- Sets the slip torque of a safety clutch in each of a robot's six joints, by loading a disc spring. One nut for all joints.
- Datum: the washer under the spring.
- Shaft: M20 × 0.5 thread, from 0.5 to 4.5 mm above the datum.
- Springs, 20.4 mm inside: pressed from 2.3 to 1.4 mm for 1000 N, from 2.3 to 2.02 mm for 500 N, or from 1.9 to 1.68 mm for 190 N.
- An encoder ring starts 4.5 mm above the datum.
- A fitter turns the nut from above until the torque is right. The setting must then stay.
- Yearly quantity: 24,000.

Height is the tightest limit. The tallest spring ends at 2.02 mm and the encoder starts at 4.5, so the nut is 2 mm thick and leaves 0.48 mm. That gives four turns of thread, plenty for 1000 N.

No hexagon would give a spanner a grip on 2 mm. The nut is a plain ring, 29 mm across, with two 1.5 mm holes on a 24.5 mm circle for a pin spanner from above. The rim covers the spring's inner edge by 4 mm.

The 0.5 mm pitch helps the setting: the softest clutch reaches its load in 0.22 mm, still almost half a turn. Threadlocker then holds it.

At 24,000 a year it is turned, threaded and parted off the bar. Free-cutting steel breaks its chips and is strong enough here. Blackening protects it without filling the fine thread.

The model, in FreeCAD:

```python
"""Clutch nut. A ring nut M20 x 0.5 for a pin spanner: it sets the slip torque.
z = 0 is its face on the spring, 1.4, 2.02 or 1.68 mm above the washer; z points up to the encoder."""

import math
import FreeCAD as App
import Part
from FreeCAD import Vector

TAIL_R = 10
CLUTCH_NUT_R = 14.5
CLUTCH_NUT_T = 2
SPANNER_HOLE = 1.5


def cos(degrees):
    return math.cos(math.radians(degrees))


def sin(degrees):
    return math.sin(math.radians(degrees))


def polar(radius, degrees):
    return radius * cos(degrees), radius * sin(degrees)


def bolt_circle(radius, count, start=0):
    return [polar(radius, start + 360 * k / count) for k in range(count)]


def outline(points):
    """A face in the XZ plane through corners (u, v) or (u, v, chamfer)."""
    corners = [Vector(p[0], 0, p[1]) for p in points]
    path = []
    for i, (u, v, *edge) in enumerate(points):
        corner = corners[i]
        if edge:
            for neighbour in (corners[i - 1], corners[(i + 1) % len(corners)]):
                along = (neighbour - corner).normalize()
                path.append(corner + along * edge[0])
        else:
            path.append(corner)
    return Part.Face(Part.makePolygon(path + path[:1]))


def drill(part, places, diameter, depth):
    """Holes in the part, each along -z of its place."""
    return part.cut([Part.makeCylinder(diameter / 2, depth, place, Vector(0, 0, -1)) for place in places])


def downward(spots, z):
    return [Vector(x, y, z) for x, y in spots]


NUT_HOLES = downward(bolt_circle((TAIL_R + CLUTCH_NUT_R) / 2, 2, 90), CLUTCH_NUT_T)


def clutch_nut_section(bore=TAIL_R):
    return [(bore, 0), (CLUTCH_NUT_R, 0, 0.3), (CLUTCH_NUT_R, CLUTCH_NUT_T), (bore, CLUTCH_NUT_T)]


nut = outline(clutch_nut_section()).revolve(Vector(0, 0, 0), Vector(0, 0, 1), 360)
nut = drill(nut, NUT_HOLES, SPANNER_HOLE, CLUTCH_NUT_T)

result = nut
Part.show(result)
```
